This wheel in a servo's gear train turns round a fixed bridge that stands over the motor pinion, and drives a small pinion above the bridge. Heights are from the wheel's underside.

- Bridge: 6.6 mm across, on the wheel's axis, up to 2.9 mm; a bush on it, 4.5 mm across, reaches 3.2 mm.
- Driver: 11 teeth, module 0.3, 20°, shift +0.45, 9.0 mm away, reaching up to 1.5 mm. The ratio is 49:11.
- The pinion it turns is hardened steel, with 12 teeth, module 0.3, shift +0.35, turned down to 3.9 mm across between 3.25 and 4.65 mm.
- From 1.55 mm up, a gear 6.95 mm across turns 9.0 mm away. A larger wheel passes over at 6.4 mm.
- Underneath, the driver's own wheel, 15.4 mm across, turns 0.35 mm below the underside, and two screw heads end 0.3 mm below it.
- Torque 0.22 N m at stall, both ways.
- Greased. 100,000 a year.

The teeth have to sit low, beside the bridge, while the pinion starts above it. So the wheel is a bell: a toothed rim 1.2 mm thick, and a hollow hub that rises over the bridge to a 1.3 mm web.

The hub's bore is 7.2 mm, 0.3 mm clear of the bridge, and 3.35 mm deep. Outside it is 10 mm across, which leaves 0.5 mm to the neighbouring gear.

At stall the teeth carry 0.22 N m / 7.35 mm = 30 N. The small driver concentrates this into a flank pressure of an estimated 1,400 MPa, too much for brass, so the wheel is case-hardened steel, turned in one piece and hobbed.

A hardened web can't give, so its toothed hole is tight only on the pinion's turned tips, by 0.015 mm. Flanks and roots have 0.03 mm of play, and the corners are rounded by 0.05 mm against cracks.

The part in FreeCAD (millimetres):

```python
"""Rear wheel."""

import math
import FreeCAD as App
import Part
from FreeCAD import Vector

UPPER_SEAM = 23
REBATE = 1  # depth of the rebate at the case's upper seam
CHAMFER = 0.2  # usual lead-in
DECK_TOP = UPPER_SEAM + REBATE
HOOD_TOP = 28.5
MESH_2 = 0.3, 11, 49, 0.45, -0.45
MESH_3 = 0.3, 12, 48, 0.35, -0.35
PRESSURE_ANGLE = 20
BACKLASH = 0.02  # off each tooth of the pinions and the output gear
WHEEL_BACKLASH = 0.03  # off each tooth of the three fine wheels, which run between moulded seats
TIP_PRESS, FLANK_PLAY, BROACH_R = 0.015, 0.03, 0.05  # in a hardened wheel: only the tips press, and the hole's corners are round
FLANGE_T = 0.3
END_PLAY = 0.05  # under each gear
WHEEL_GAP = 0.35  # between a wheel and what turns under it
PROUD = 0.1  # a pinion stands out of its wheel, and the deck bush out of the deck, by this; they take the thrust
LOWER_FACE = 1
REAR_SPIGOT_D, REAR_FACE = 3.9, 1.2
LOWER_Z = DECK_TOP + PROUD + END_PLAY
REAR_WHEEL_Z = LOWER_Z + PROUD + LOWER_FACE + WHEEL_GAP
REAR_Z = HOOD_TOP + FLANGE_T + END_PLAY
BELL_D, BELL_BORE, BELL_WEB = 10, 7.2, 1.3  # the rear wheel's hollow hub
BELL_DEPTH = REAR_Z + PROUD - REAR_WHEEL_Z
BELL_H = BELL_DEPTH + BELL_WEB


def polar(radius, degrees):
    return Vector(radius * math.cos(math.radians(degrees)), radius * math.sin(math.radians(degrees)), 0)


def tip_d(module, teeth, shift):
    return module * (teeth + 2 + 2 * shift)


def root_d(module, teeth, shift):
    return module * (teeth - 2.5 + 2 * shift)


def pinion_of(mesh):
    return mesh[0], mesh[1], mesh[3]


def wheel_of(mesh):
    return mesh[0], mesh[2], mesh[4]


def spline(points):
    curve = Part.BSplineCurve()
    curve.interpolate(points)
    return curve.toShape()


def round_corner(flank, side, tip_r, radius):
    """The shortened flank, the arc that joins it to the tip, and the point where that arc meets the tip."""
    low, high = flank.FirstParameter, flank.LastParameter
    for _ in range(60):
        u = (low + high) / 2
        tangent = flank.tangentAt(u)
        inward = Vector(side * tangent.y, -side * tangent.x, 0)
        centre = flank.valueAt(u) + inward * radius
        if centre.Length + radius < tip_r:
            low = u
        else:
            high = u
    outward = centre * (1 / centre.Length)
    bisector = outward - inward
    middle = centre + bisector * (radius / bisector.Length)
    end = outward * tip_r
    arc = Part.Arc(flank.valueAt(u), middle, end).toShape()
    return flank.Curve.toShape(flank.FirstParameter, u), arc, end


def gear_outline(module, teeth, shift, tip=None, tight=0, backlash=BACKLASH, corner_r=0):
    """Involute teeth, the first on +x. tip: their diameter, if they are topped; tight comes off all diameters and off each tooth.
    corner_r rounds the corners of the tips."""
    alpha = math.radians(PRESSURE_ANGLE)
    base_r = module * teeth / 2 * math.cos(alpha)
    tip_r = ((tip or tip_d(module, teeth, shift)) - tight) / 2
    root_r = (root_d(module, teeth, shift) - tight) / 2
    foot_r = max(base_r, root_r + 0.4 * module)
    at_base = (math.pi / 2 + 2 * shift * math.tan(alpha) - (backlash + tight) / module) / teeth + math.tan(alpha) - alpha

    def half_tooth(r):
        roll = math.acos(base_r / r)
        return math.degrees(at_base - math.tan(roll) + roll)

    radii = [foot_r + (tip_r - foot_r) * f for f in (0, 0.15, 0.4, 0.7, 1)]
    pitch = 360 / teeth
    half_gap = pitch / 2 - half_tooth(foot_r)
    root_fillet = (-1, 1), (-0.85, 0.4), (-0.55, 0.08), (0, 0), (0.55, 0.08), (0.85, 0.4), (1, 1)  # shares of the gap and of the foot's height
    edges = []
    for middle in (k * pitch for k in range(teeth)):
        sides, ends = [], []
        for side in (-1, 1):
            flank = spline([polar(r, middle + side * half_tooth(r)) for r in radii])
            if corner_r:
                flank, corner, end = round_corner(flank, side, tip_r, corner_r)
                sides.append([flank, corner])
            else:
                end = polar(tip_r, middle + side * half_tooth(tip_r))
                sides.append([flank])
            ends.append(end)
        edges += sides[0]
        edges.append(Part.Arc(ends[0], polar(tip_r, middle), ends[1]).toShape())
        edges += reversed(sides[1])
        edges.append(spline([polar(root_r + up * (foot_r - root_r), middle + pitch / 2 + across * half_gap) for across, up in root_fillet]))
    return Part.Face(Part.Wire(edges))


def socket_outline(mesh, spigot_d):
    """The toothed hole in a hardened wheel, which can't give, so it is tight on the tips of its pinion's topped teeth alone."""
    return gear_outline(*pinion_of(mesh), spigot_d - TIP_PRESS - FLANK_PLAY, -FLANK_PLAY, corner_r=BROACH_R)


wheel = gear_outline(*wheel_of(MESH_2), backlash=WHEEL_BACKLASH).extrude(Vector(0, 0, REAR_FACE))
bell = Part.makeCylinder(BELL_D / 2, BELL_H)
bell = bell.makeChamfer(CHAMFER, [e for e in bell.Edges if e.BoundBox.ZMin > BELL_H - 0.01])
wheel = wheel.fuse(bell).removeSplitter()
wheel = wheel.cut(Part.makeCylinder(BELL_BORE / 2, BELL_DEPTH))
wheel = wheel.cut(socket_outline(MESH_3, REAR_SPIGOT_D).extrude(Vector(0, 0, BELL_H)))

result = wheel
Part.show(result)
```
